Four joints connect the legs of a spraying drone to its two skids. Each joint is to be made of two identical pieces that close round the tubes, and this is one of them.

The skid is an 18 mm aluminium tube that runs straight through. The leg, a 22 mm tube, meets it at a right angle and ends 9 mm from the skid's axis. Both tubes have a 3.4 mm cross hole, square to the plane in which they lie: the skid's is where the axes cross, the leg's is 48 mm from there, up the leg.

A hard landing puts 338 N through the joint, from a foot 140 mm along the skid. Dragging a skid over stubble tries to pull it off or twist it. The joint lives in mud and fertiliser and must be replaceable in the field. That makes 16,000 pieces a year.

Sixteen thousand identical pieces justify a mould, and glass-filled nylon does not corrode against the aluminium tubes. The split runs through both tube axes, so each half is an open shell that leaves the mould without side cores.

The walls are 3 mm. The shell grips about 46 mm of skid and reaches up the leg to 57 mm from the skid's axis, past the leg's cross hole. These lengths spread the landing's bending, up to 338 N × 140 mm = 47 N m, which needs a drop test. Each half stops 0.5 mm short of the middle plane. The 1 mm gap lets two M3 screws, in the corners between the tubes, squeeze the shells onto them. A flat web joins these corners to both shells.

Clamping alone could slip when a skid is dragged, so M3 screws also pass through both cross holes. Their bosses stand 14.5 mm from the middle plane, just proud of the leg's shell, and give the heads and nuts a flat seat.

The model, in CadQuery:

```python
"""Skid tee half."""

import math
import cadquery as cq

DRAFT = 1
CLEAR = {3: 3.4, 4: 4.5, 5: 5.5, 6: 6.6}  # clearance holes
LEG_D = 22
SKID_D = 18
TEE_WALL, TEE_GAP, TEE_BOSS = 3, 0.5, 7
TEE_PIN, TEE_PIN_BOSS = 48, LEG_D / 2 + TEE_WALL + 0.5  # cross bolts pin each skid tee to its leg and its skid


def tan(degrees):
    return math.tan(math.radians(degrees))


def posts(places, d, height, draft=DRAFT):
    """Round bosses, d across at their free ends."""
    return cq.Workplane("XY").pushPoints(places).circle(d / 2 + height * tan(draft)).extrude(height, taper=draft)


def turned(profile, axis):
    """A body of revolution about an axis in the XY plane."""
    return cq.Workplane("XY").polyline(profile).close().revolve(360, (0, 0, 0), axis)


def tee_half(run, branch, reach, pinned):
    """Half of a split tee: the through tube lies along x, the branch along +y."""
    bolts = [(side * (branch / 2 + 7), run / 2 + 7) for side in (1, -1)]
    pins = [(0, 0), (0, TEE_PIN)] if pinned else []
    half = branch / 2 + 12
    lean = run / 2 * tan(2)
    along_x, along_y = (1, 0, 0), (0, 1, 0)

    web = (
        cq.Workplane("XY")
        .polyline([
            (-half + 1, 0), (half - 1, 0), (half - 1, bolts[0][1] + 2),
            (branch / 2, reach - 2), (-branch / 2, reach - 2), (-half + 1, bolts[0][1] + 2),
        ])
        .close()
        .extrude(TEE_GAP + 2.5)
    )
    run_tube = turned([(-half - lean, 0), (-half, run / 2 + TEE_WALL), (half, run / 2 + TEE_WALL), (half + lean, 0)], along_x)
    branch_tube = turned([(0, 0), (min(run, branch) / 2, 0), (branch / 2 + TEE_WALL, 4), (branch / 2 + TEE_WALL, reach), (0, reach + lean)], along_y)
    shell = web.union(run_tube).union(branch_tube).union(posts(bolts, 7.5, TEE_BOSS))
    if pinned:
        shell = shell.union(posts(pins, 7.5, TEE_PIN_BOSS))

    holes = cq.Workplane("XY").pushPoints(bolts + pins).circle(CLEAR[3] / 2).extrude(2 * TEE_PIN_BOSS)
    run_bore = cq.Workplane("YZ").circle(run / 2).extrude(half + 1, both=True)
    branch_bore = turned([(0, 0), (min(run, branch) / 2 - 3, 0), (branch / 2, 6), (branch / 2, reach + 1), (0, reach + 1)], along_y)
    upper = cq.Workplane("XY", origin=(0, 0, TEE_GAP)).box(4 * reach, 4 * reach, reach, centered=(True, True, False))
    return shell.cut(holes).cut(run_bore).cut(branch_bore).intersect(upper).clean()


SKID_TEE = (SKID_D, LEG_D, TEE_PIN + 9, True)

result = tee_half(*SKID_TEE)
```
